Close the rear of a hollow servo motor and cool its drive: 1,000 a year, dry rooms. Datum: host face z0; angles seen from the rear; sizes in mm.

The body is 109 across, with its seam at z6.5. Six host bosses, 8 radially by 10, corners 2, pass through you to z0 at r45, from 30°; the host must clamp these alone. M2 × 8 socket-head screws fix you at r51, same angles. Keep a 50 passage. The shaft's end turns at z2.4, r25–25.8.

The drive board's face is at z6.4. On it: three bridges at r36.7 (4, 50, 96°), 5 × 13.4, tops z5.4, 7.6 A rms each and 29 A for 2 s, with soft pads 5.6 × 13.6 × 2; two capacitors, 16 long, to z2, r49.3 (−10.5, 70.5°); supply sockets 9 × 10.2 to z1.4, mouths r47.5 (133, 167°), needing 14°; signal sockets to z2.7, mouths r51, within 177–193.5° and 226.5–263.5°.

The cover spreads the bridges' heat, so it is aluminium 6061-T6, turned as a dish, milled and anodised. The vents are cut while it is solid, and open when the inside is milled out.

Its face lies at z0.1, so the host rests on the bosses, which pass through windows with 0.1 mm of play. Counterbores sink the screw heads 0.2 mm below the face.

The floor is 1.5 mm thick. Three lands, 6 × 14 mm, rise to z3.8 under the bridges. That leaves 1.6 mm for each 2 mm pad, a squeeze of one fifth. The vent slots are 1.8 mm deep: they break through the floor but only make fins over the lands.

The supply sockets would touch the floor, so two wells thin it to 0.8 mm and leave 0.5 mm of air. Four notches in the rim admit the plugs. A lip round the shaft's end, 0.5 mm clear of it, slows dust that comes from the passage.

CAD program (CadQuery, mm):

```python
"""Rear cover."""

from math import cos, hypot, radians, sin
import cadquery as cq

BODY_R = 109 / 2
BORE_R = 50 / 2
SEAM_Z = 6.5
EDGE = 0.4
BOLTS = 6
MOUNT_R = 90 / 2
M2_CLEAR = 2.2
NECK_R = 51.6 / 2
REAR_TURN = 270
BOSS_SIZE, BOSS_CORNER, BOSS_ANGLE = (8, 10), 2, 30
COVER_SCREW_R = 51
COVER_Z = 0.1  # the bosses stand proud by this, so that the host is clamped to them alone
FLOOR_Z, WALL_R = 1.6, 49.3
WELL_Z, WELL_SIZE, WELL_CORNER = 0.9, 12, 2.6  # room over each supply socket
COLLAR_Z, DUST_LIP_R, DUST_LIP_Z = 2, (NECK_R + 0.5, 27.7), 3.8
SCALLOPS, SCALLOP_R, SCALLOP_W = [(-79, -41), (-19, 19), (41, 79), (101, 119)], WALL_R, 6.4
WINDOW_PLAY = 0.1
COUNTERBORE_D, COUNTERBORE_Z = 4.1, 2.3
SUPPLY_ANGLES, SUPPLY_SPAN, SUPPLY_R = (133, 167), 14, 47.5
SIGNAL_NOTCHES, SIGNAL_NOTCH_R = [(177, 193.5), (226.5, 263.5)], 48.7
NOTCH_CORNER, NOTCH_NOSE = 1.3, 0.8
VENT_W, VENT_PITCH, VENT_DEPTH = 1, 2, 1.8
VENTS = [  # direction, the first slot's distance from the axis, and both ends of each slot
    (0, 30.6, [(-18, 5.4), (-20, 5.4), (-22, 5.4), (-23.4, 5.4), (-21.7, 5.4), (-19.7, -6.2), (-17.7, -12.5)]),
    (-10.5, 29, [(10.4, 25.3), (4.8, 26), (2.5, 26.8), (3.2, 27.5), (3.9, 28.2), (4.6, 25.9), (5.4, 20.1)]),
    (-75.5, 31.7, [(-6, 7.9), (-6, 14.8), (-6, 17.4), (-6, 17.4), (-6, 17.4), (-3.3, 17.4), (3.5, 17.4)]),
]
BRIDGE_ANGLES = (96, 50, 4)
BRIDGE_R = 36.7
LAND_SIZE = (6, 14)
LAND_CORNER = 1
LAND_Z = DUST_LIP_Z  # squeezes the pads by a fifth
XT30_SIZE = (9, 10.2, 5)


def polar(r, angle, across=0):
    """The point r out along an angle, and so far to its left."""
    a = radians(angle)
    return r * cos(a) - across * sin(a), r * sin(a) + across * cos(a)


def rear(z):
    """The plane at height z, seen from the rear."""
    return cq.Workplane(cq.Plane((0, 0, z), (*polar(1, REAR_TURN), 0), (0, 0, -1)))


def spoke(r, angle, across=0):
    """A place off the axis, with its x pointing outward."""
    return cq.Location((0, 0, 0), (0, 0, 1), angle) * cq.Location((r, across, 0))


def sector(inner, outer, start, end):
    middle = (start + end) / 2
    return (
        rear(0)
        .moveTo(*polar(inner, start))
        .threePointArc(polar(inner, middle), polar(inner, end))
        .lineTo(*polar(outer, end))
        .threePointArc(polar(outer, middle), polar(outer, start))
        .close()
        .extrude(-2 * SEAM_Z)
    )


def scallop(start, end):
    half, middle = SCALLOP_W / 2, (start + end) / 2
    inner, outer = SCALLOP_R - half, SCALLOP_R + half
    return (
        rear(FLOOR_Z)
        .moveTo(*polar(inner, start))
        .threePointArc(polar(inner, middle), polar(inner, end))
        .threePointArc(polar(SCALLOP_R, end, half), polar(outer, end))
        .threePointArc(polar(outer, middle), polar(outer, start))
        .threePointArc(polar(SCALLOP_R, start, -half), polar(inner, start))
        .close()
        .extrude(-SEAM_Z)
    )


def radius_of(edge):
    center = edge.Center()
    return hypot(center.x, center.y)


def cover_outline():
    near, far, half = SUPPLY_R / cos(radians(SUPPLY_SPAN / 2)), BODY_R + 5, SUPPLY_SPAN / 2
    outline = rear(COVER_Z).circle(BODY_R).extrude(COVER_Z - SEAM_Z)
    for span in SIGNAL_NOTCHES:
        outline = outline.cut(sector(SIGNAL_NOTCH_R, far, *span))
    for a in SUPPLY_ANGLES:
        notch = [polar(near, a - half), polar(far, a - half), polar(far, a + half), polar(near, a + half)]
        outline = outline.cut(rear(0).polyline(notch).close().extrude(-2 * SEAM_Z))
    outline = outline.edges("|Z").filter(lambda e: radius_of(e) < BODY_R - 1).fillet(NOTCH_CORNER)
    # the cylinder's seam, at x = 0, is no corner
    return (
        outline.edges("|Z")
        .filter(lambda e: abs(radius_of(e) - BODY_R) < 1e-3 and abs(e.Center().x) > 1e-3)
        .fillet(NOTCH_NOSE)
    )


def cover_pocket():
    """The room for the board's parts, round three lands that cool the bridges."""
    pocket = rear(FLOOR_Z).circle(WALL_R).circle(DUST_LIP_R[1]).extrude(-SEAM_Z)
    for start, end in SCALLOPS:
        pocket = pocket.union(scallop(start, end))
    lands = (
        rear(FLOOR_Z)
        .pushPoints([spoke(BRIDGE_R, a) for a in BRIDGE_ANGLES])
        .rect(*LAND_SIZE)
        .extrude(-SEAM_Z)
        .edges("|Z")
        .fillet(LAND_CORNER)
    )
    return pocket.cut(lands)


WELL_PLACES = [spoke(SUPPLY_R - XT30_SIZE[0] / 2, a) for a in SUPPLY_ANGLES]

wells = (
    rear(WELL_Z)
    .pushPoints(WELL_PLACES)
    .rect(WELL_SIZE, WELL_SIZE)
    .extrude(WELL_Z - FLOOR_Z)
    .edges("|Z")
    .fillet(WELL_CORNER)
)
windows = (
    rear(0)
    .polarArray(MOUNT_R, BOSS_ANGLE, 360, BOLTS)
    .rect(BOSS_SIZE[0] + 2 * WINDOW_PLAY, BOSS_SIZE[1] + 2 * WINDOW_PLAY)
    .extrude(-SEAM_Z)
    .edges("|Z")
    .fillet(BOSS_CORNER + WINDOW_PLAY)
)
hollow = (
    cq.Workplane("XZ")
    .polyline([(0, 0), (BORE_R, 0), (BORE_R, COLLAR_Z), (DUST_LIP_R[0], COLLAR_Z), (DUST_LIP_R[0], DUST_LIP_Z),
               (MOUNT_R, LAND_Z), (MOUNT_R, SEAM_Z), (0, SEAM_Z)])
    .close()
    .revolve(360, (0, 0, 0), (0, 1, 0))
)

# vents, which run on as fins over the lands
vents = rear(COVER_Z)
for angle, first, slots in VENTS:
    for row, (start, end) in enumerate(slots):
        place = spoke((start + end) / 2, angle, first + row * VENT_PITCH)
        vents = vents.pushPoints([place]).slot2D(end - start, VENT_W)
vents = vents.extrude(-VENT_DEPTH)

# counterbores, open toward the windows
counterbores = (
    rear(0)
    .polarArray((COVER_SCREW_R + MOUNT_R) / 2, BOSS_ANGLE, 360, BOLTS)
    .slot2D(COVER_SCREW_R - MOUNT_R + COUNTERBORE_D, COUNTERBORE_D)
    .extrude(-COUNTERBORE_Z)
)
screw_holes = (
    rear(0)
    .polarArray(COVER_SCREW_R, BOSS_ANGLE, 360, BOLTS)
    .circle(M2_CLEAR / 2)
    .extrude(-SEAM_Z)
)

cover = (
    cover_outline()
    .faces("<Z")
    .edges()
    .chamfer(EDGE)
    .cut(hollow)
    .cut(cover_pocket())
    .cut(wells)
    .cut(windows)
    .cut(vents)
    .cut(counterbores)
    .cut(screw_holes)
)

result = cover
```
